This upper deck of a small four-rotor camera aircraft is screwed with M3 to sixteen posts at (±23.7, ±43.5), (±43.5, ±23.7), (±49.1, ±68.9) and (±68.9, ±49.1) mm from its centre, nose toward -y; between the two posts of each pair a clamp on a 16 mm diagonal arm tube stands 0.3 mm proud and must be sprung down with about 300 N. It carries a 520 g battery at up to 3 g on a tray with M3 screws at (±30, -9) and (±30, 17), lets two 2.6 mm battery leads lift out sideways near (70, 35) through a slit rubber grommet made for a 14 mm hole in a 1.5 mm panel, gives a finger access to a plug pair under (70, 0), and leaves a screw at (0, -72) in sight. Every gram costs flight time, and 40 are needed a year.

The plate has to be light, yet springy enough to press on eight clamps. I use 1.5 mm carbon twill in epoxy. Aluminium of that thickness would weigh about 1.7 times as much. It is drilled and routed from sheet in one set-up, so all holes share one datum.

The outline is 156 mm square with 28 mm corner cuts, which leave 5.3 mm of laminate outside the outermost post holes. Windows take out weight where no screw or clamp bears, and their inside corners have a 2 mm radius for the cutter. Paired slots lie over each tube, between its clamps. The window beside the plug pair admits the finger.

The leads drop into a round 14 mm notch whose 9 mm mouth opens at the +x edge, so they lift out without being unplugged. The slit grommet keeps them off the cut carbon, which chafes insulation and conducts; it narrows the mouth to 5 mm, so they pass one at a time. Screw holes are 3.4 mm, and one of them is the sight hole over the screw at the nose.

The model, in build123d:

```python
"""Top plate."""

from build123d import *

HOLE = {2: 2.4, 2.5: 2.9, 3: 3.4, 4: 4.5}  # clearance holes by thread
CORNERS = (45, 135, 225, 315)  # the arms' directions, in degrees from +x
PLATE_W, PLATE_CUT, PLATE_T, PLATE_EDGE_R = 156, 28, 1.5, 6
POST_Y = 14
CLAMP_RS = (47.5, 83.5)
WINDOW_R = 2
ARM_SLOT_R, ARM_SLOT_Y, ARM_SLOT_L, ARM_SLOT_W = 66, 6.5, 21, 8
SIDE_WINDOWS = ([(56, 4), (70, 4), (70, 22), (49, 22)], [(52, 26), (70, 26), (70, 40), (60, 40), (52, 32)])
NOSE_WINDOWS = ([(13, 45), (34, 66), (13, 66)], [(3, 23), (19, 23), (19, 36), (13, 36)])
NOSE_SLOT_Y, NOSE_SLOT_W, NOSE_SLOT_L = 59, 16, 13
NOSE_HOLE_Y, NOSE_HOLE_D = 41, 11
CENTRE_HOLE_D = 22
NOTCH_AT, NOTCH_D, NOTCH_MOUTH = (70, 35), 14, 9  # the battery's leads drop into it from the side
TRAY_BOLTS = [(x, y) for x in (-30, 30) for y in (-9, 17)]
GIMBAL = Vector(0, -112, 90)
CATCH_Y = 40


def turned(point, angle):
    """A point turned about the z axis."""
    return Vector(*point).rotate(Axis.Z, angle)


def quadrants(outline):
    """An outline and its three mirror images, all anticlockwise."""
    return [[(sx * x, sy * y) for x, y in outline][::sx * sy] for sx in (1, -1) for sy in (1, -1)]


POSTS = [(corner, r, side * POST_Y) for corner in CORNERS for r in CLAMP_RS for side in (-1, 1)]
POST_PLACES = [tuple(turned((r, y), corner))[:2] for corner, r, y in POSTS]
CATCH_PLACE = (0, GIMBAL.Y + CATCH_Y)
DECK_WINDOWS = quadrants(SIDE_WINDOWS[1])[1:]  # the battery's notch takes the place of the fourth


def plate_sketch(windows):
    """The outline, with the slots over the tubes, the centre hole and the given windows."""
    with BuildSketch() as plate:
        Rectangle(PLATE_W, PLATE_W)
        chamfer(plate.vertices(), PLATE_CUT)
        fillet(plate.vertices(), PLATE_EDGE_R)
        with BuildSketch(mode=Mode.SUBTRACT) as cut_outs:
            for window in windows:
                for outline in quadrants(window):
                    Polygon(*outline, align=None)
            fillet(cut_outs.vertices(), WINDOW_R)
        with PolarLocations(ARM_SLOT_R, len(CORNERS), CORNERS[0]), Locations((0, ARM_SLOT_Y), (0, -ARM_SLOT_Y)):
            SlotOverall(ARM_SLOT_L, ARM_SLOT_W, mode=Mode.SUBTRACT)
        Circle(CENTRE_HOLE_D / 2, mode=Mode.SUBTRACT)
    return plate.sketch


with BuildPart() as plate:
    extrude(plate_sketch(SIDE_WINDOWS[:1] + NOSE_WINDOWS), PLATE_T)
    with BuildSketch() as cut_outs:
        for outline in DECK_WINDOWS:
            Polygon(*outline, align=None)
        fillet(cut_outs.vertices(), WINDOW_R)
        with Locations(NOTCH_AT):
            Circle(NOTCH_D / 2)
            Rectangle(NOTCH_D, NOTCH_MOUTH, align=(Align.MIN, Align.CENTER))
        with GridLocations(0, 2 * NOSE_SLOT_Y, 1, 2):
            RectangleRounded(NOSE_SLOT_W, NOSE_SLOT_L, WINDOW_R)
        with GridLocations(0, 2 * NOSE_HOLE_Y, 1, 2):
            Circle(NOSE_HOLE_D / 2)
    extrude(amount=PLATE_T, mode=Mode.SUBTRACT)
    with Locations(*POST_PLACES, *TRAY_BOLTS, CATCH_PLACE):
        Hole(HOLE[3] / 2)

result = plate.part
```
